A camera tilts 135° either way from straight ahead, and its 1.5 mm lead must follow without being kinked. Please design the part that turns with the camera and winds this lead; 150 a year.

Heights count from the arm's outer face. The camera's trunnion, 10 in diameter with a flat 4 from its axis, stands out of a bearing whose inner ring, 12.9 across, is flush with that face. A circlip sits on the trunnion at height 4.5. The lead comes out of the trunnion's side through a slot 2.5 wide that is open from height 1.25 up. Seen from outside, with the camera looking straight ahead, the slot faces up and the flat left. The lead leaves the drum at the bottom, toward the left, for a loose loop in the same chamber. Beyond the loop it lies still in a groove in the arm, which runs half round the trunnion at 12.5 radius; there it stands 0.2 above the arm's face.

The chamber is 31 wide, centred on the trunnion, and 5.3 high. Where the lead moves it may bend to no less than 10 mm radius; where it lies still, 4.5. Dry gas, no lubricant.

The lead rubs here in dry gas, so the drum is acetal, which slides without grease and has no sharp metal edge. It is turned, then broached to the trunnion's flat, which drives it.

The winding radius is 10.75. The lead's middle then runs at 11.5, above the 10 allowed, and 135° of tilt winds 11.5 × 2.36 = 27 mm on or off.

From the trunnion's slot a groove 1.3 wide curves out to the rim at 4.6 radius. Its sides squeeze the lead by 0.2 and hold it still. A groove of 1.5 would be just as wide as the lead and not grip it, so tilting could pull on the wires inside the trunnion.

A flange 26 across and 1.25 thick keeps the lead off the arm; it reaches 0.75 past the lead and clears the chamber's wall by 2.5. A hub 12.8 across stands 0.5 below the flange and touches only the bearing's inner ring. It holds the flange 0.3 clear of the lead in the arm's groove. The drum's top meets the circlip at 4.5.

The model, in FreeCAD:

```python
"""Cable drum. z = 0 is the flange's underside, 0.5 above the arm's outer face. Turns with the camera and grips its lead in the groove. It winds 27 on or off, which a loop behind it gives by rolling"""

import math
import FreeCAD as App
import Part
from FreeCAD import Vector

PLAY = 0.04  # running and sliding fits; here added to the bore
FINE_W = 4
LEAD_D = 1.5
LEAD_BEND = 4.6
DRUM_R = 10.75
DRUM_FLANGE_R = 13
DRUM_FLANGE_T = 1.25
DRUM_GROOVE = 1.3  # width; squeezes the lead by 0.2
TRUNNION_D = 10
TRUNNION_FLAT = 4  # from the axis
UP = Vector(0, 0, 1)


def polar(r, angle):
    return Vector(r * math.cos(math.radians(angle)), r * math.sin(math.radians(angle)), 0)


def d_shape(d, flat):
    """A round of d with a flat on +x, that far from the middle."""
    y = math.sqrt((d / 2) ** 2 - flat**2)
    top, bottom = Vector(flat, y, 0), Vector(flat, -y, 0)
    arc = Part.Arc(top, Vector(-d / 2, 0, 0), bottom).toShape()
    return Part.Face(Part.Wire([arc, Part.makeLine(bottom, top)]))


TILT_HUB = 0.5
TILT_PILOT = 2 * TRUNNION_FLAT
DRUM_ENTRY = 270 - math.degrees(math.asin(LEAD_BEND / (DRUM_R + LEAD_D / 2 - LEAD_BEND)))  # looking straight ahead, 138 degrees of lead are wound on


def drum_groove():
    """From the trunnion's slot out to the rim."""
    reach = DRUM_R + LEAD_D / 2
    turn = Vector(0, -math.sqrt((reach - LEAD_BEND) ** 2 - LEAD_BEND**2), 0)
    centre = turn - Vector(LEAD_BEND, 0, 0)
    middle = (DRUM_ENTRY - 360) / 2  # the bend runs clockwise from +x
    outer, inner = LEAD_BEND + DRUM_GROOVE / 2, LEAD_BEND - DRUM_GROOVE / 2

    a = Vector(DRUM_GROOVE / 2, 0, 0)
    b = centre + polar(outer, 0)
    c = centre + polar(outer, DRUM_ENTRY)
    d = centre + polar(inner, DRUM_ENTRY)
    e = centre + polar(inner, 0)
    f = Vector(-DRUM_GROOVE / 2, 0, 0)
    return Part.Face(Part.Wire([
        Part.makeLine(a, b),
        Part.Arc(b, centre + polar(outer, middle), c).toShape(),
        Part.makeLine(c, d),
        Part.Arc(d, centre + polar(inner, middle), e).toShape(),
        Part.makeLine(e, f),
        Part.makeLine(f, a),
    ]))


def drum_section():
    """A section to revolve about z, from corners (r, z)."""
    chamfer = 0.3
    corners = [(TILT_PILOT / 2, -TILT_HUB), (6.4, -TILT_HUB), (6.4, 0), (DRUM_FLANGE_R, 0), (DRUM_FLANGE_R, DRUM_FLANGE_T), (DRUM_R, DRUM_FLANGE_T),
               (DRUM_R, FINE_W - chamfer), (DRUM_R - chamfer, FINE_W), (TILT_PILOT / 2, FINE_W)]
    points = [Vector(r, 0, z) for r, z in corners]
    return Part.Face(Part.makePolygon(points + points[:1]))


drum = drum_section().revolve(Vector(0, 0, 0), UP, 360)

bore = d_shape(TRUNNION_D + PLAY, TRUNNION_FLAT + PLAY / 2)
bore.translate(UP * -FINE_W)
drum = drum.cut(bore.extrude(UP * (2 * FINE_W)))

groove = drum_groove()
groove.translate(UP * DRUM_FLANGE_T)
drum = drum.cut(groove.extrude(UP * FINE_W))

result = drum.removeSplitter()
Part.show(result)
```
